- Two of these discs, 17 mm apart, make one wheel of a tracked robot. The track's guide horns run between them. Ten wheels per robot and 1,000 robots a year make 20,000 discs.
- The wheel rolls on the track at a diameter of 40 mm.
- Centre: a ball bearing, 8 mm outside and 3 mm wide over all, with a flange 9.2 mm across and 0.6 mm thick on the inner side. It must sit fast without a retainer.
- Three hexagon posts, 4.7 mm across flats, join the discs. Their M3 screws lie on a 17.4 mm circle.
- Load: about 11 N per wheel in normal use, 90 N in a knock.
- Keep it light, since it is unsprung. Both discs of a wheel should be the same piece.

Twenty thousand flat pieces a year justify a die, so the disc is pierced and blanked from 2 mm aluminium 5052 and then anodised. A plain flat disc can face either way, which lets one piece serve both sides of the wheel.

Blanking alone doesn't hold a bearing fit, so the centre is reamed to 7.99 mm, 0.01 tight on the 8 mm ring. This is done after anodising: a coat of 10 µm on a finished bore would narrow it by about 0.01 mm, double the squeeze and could bind the bearing. The bearing's flange stops it on the inner side. The other 2.4 mm of its width passes through the disc and stands 0.4 mm proud.

The three screw holes are 3.2 mm and leave 3.1 mm of metal to the bearing's seat. Between them, three comma-shaped windows take out weight. They end 14.5 mm from the centre, so a full rim 5.5 mm wide remains to roll on the track.

The model, in build123d:

```python
"""Wheel disc."""

import cmath
import math
from build123d import *

SHEET = 2
WHEEL_D = 40
WHEEL_BOLT_R = 8.7
DISC_HOLE_D = 3.2
WINDOW_HEAD, WINDOW_TAIL = (11.6, 41, 2.8), (13.3, 105, 1.2)  # radius, angle from a screw, end radius
BEARING_D = 8
SEAT_D = BEARING_D - 0.01  # press fit


def polar(radius, degrees):
    return radius * math.cos(math.radians(degrees)), radius * math.sin(math.radians(degrees))


def wheel_window():
    """A comma: two round ends, joined by arcs."""
    (r1, a1, head), (r2, a2, tail) = WINDOW_HEAD, WINDOW_TAIL
    c1, c2, middle = cmath.rect(r1, math.radians(a1)), cmath.rect(r2, math.radians(a2)), (a1 + a2) / 2
    ends = [(c + size * cmath.rect(1, cmath.phase(c) + turn)) for c, size, turns in ((c1, head, (0, -1.7, -3.5)), (c2, tail, (2.8, 1.5, 0))) for turn in turns]
    a, b, c, d, e, f = [(p.real, p.imag) for p in ends]
    with BuildSketch(mode=Mode.PRIVATE) as window:
        with BuildLine():
            ThreePointArc(a, b, c)
            ThreePointArc(c, polar((r1 - head + r2 - tail) / 2, middle), d)
            ThreePointArc(d, e, f)
            ThreePointArc(f, polar((r1 + head + r2 + tail) / 2, middle), a)
        make_face()
    return window.sketch


with BuildPart() as disc:
    with BuildSketch():
        Circle(WHEEL_D / 2)
        with PolarLocations(0, 3):
            add(wheel_window(), mode=Mode.SUBTRACT)
    extrude(amount=SHEET)
    Hole(SEAT_D / 2)
    with PolarLocations(WHEEL_BOLT_R, 3):
        Hole(DISC_HOLE_D / 2)

result = disc.part
```
